Turning this nut moves a pipette's piston. A stainless M3 x 0.5 spindle that cannot rotate slides through it. Counting from the nut's lower end, a 5 x 9 x 3 ball bearing goes on at 0 to 3 and another at 7 to 10, both bonded to the nut. Between them sits a moulded gear with a 5.92 mm bore, 3.5 mm long, pressed on from above until it is flush with the lower bearing's seat.

When the pipette ejects a tip, the spindle is pushed down with up to 65 N and the nut is thrust up against its upper bearing. At that moment the spindle's end reaches only 4.5 mm into the nut. Speed is up to 1240 rpm, in PTFE grease. Any wobble between thread and bearings shows up in the dispensed volume. 20,000 a year.

Wobble is the main risk, so thread and both bearing seats are cut in one chucking, from bar. Free-cutting brass suits that, and it runs on a stainless thread without seizing.

The nut is 10 mm long. The two journals are 4.98 mm across and 3 long, 0.02 under the bearings' bore to leave room for the bond. The middle is 6 mm across, 0.08 over the gear's bore, for the press fit.

The upper shoulder is bevelled to 5.7 mm, which leads the gear on. What is left still carries the thrust. The bearing's bore is rounded by about 0.15 mm at its corner, so contact starts at 5.3 mm: 65 N on a ring of 5.7 by 5.3 mm, or 3.5 mm², is 19 MPa, which is little for brass.

The thread runs right through. With the spindle at its lowest, about 8 turns engage once the chamfers are taken off. That is 18 mm² of flank, or 3.6 MPa.

The part in CadQuery (millimetres):

```python
"""Lead nut."""

import cadquery as cq

SPINDLE_D = 3
BEARING_W = 3
JOURNAL_D = 4.98
NUT_D = 6
NUT_MIDDLE = 4
NUT_L = 2 * BEARING_W + NUT_MIDDLE


def turned(*points):
    """A round body about Z from its outline as (radius, height)."""
    return cq.Workplane("XZ").polyline(points).close().revolve(360, (0, 0), (0, 1))


j, r, bore = JOURNAL_D / 2, NUT_D / 2, SPINDLE_D / 2

result = turned((bore + 0.3, 0), (j - 0.2, 0), (j, 0.2), (j, BEARING_W), (r, BEARING_W), (r, NUT_L - BEARING_W - 0.3), (r - 0.15, NUT_L - BEARING_W),
              (j, NUT_L - BEARING_W), (j, NUT_L - 0.2), (j - 0.2, NUT_L), (bore, NUT_L), (bore, 0.3))
```
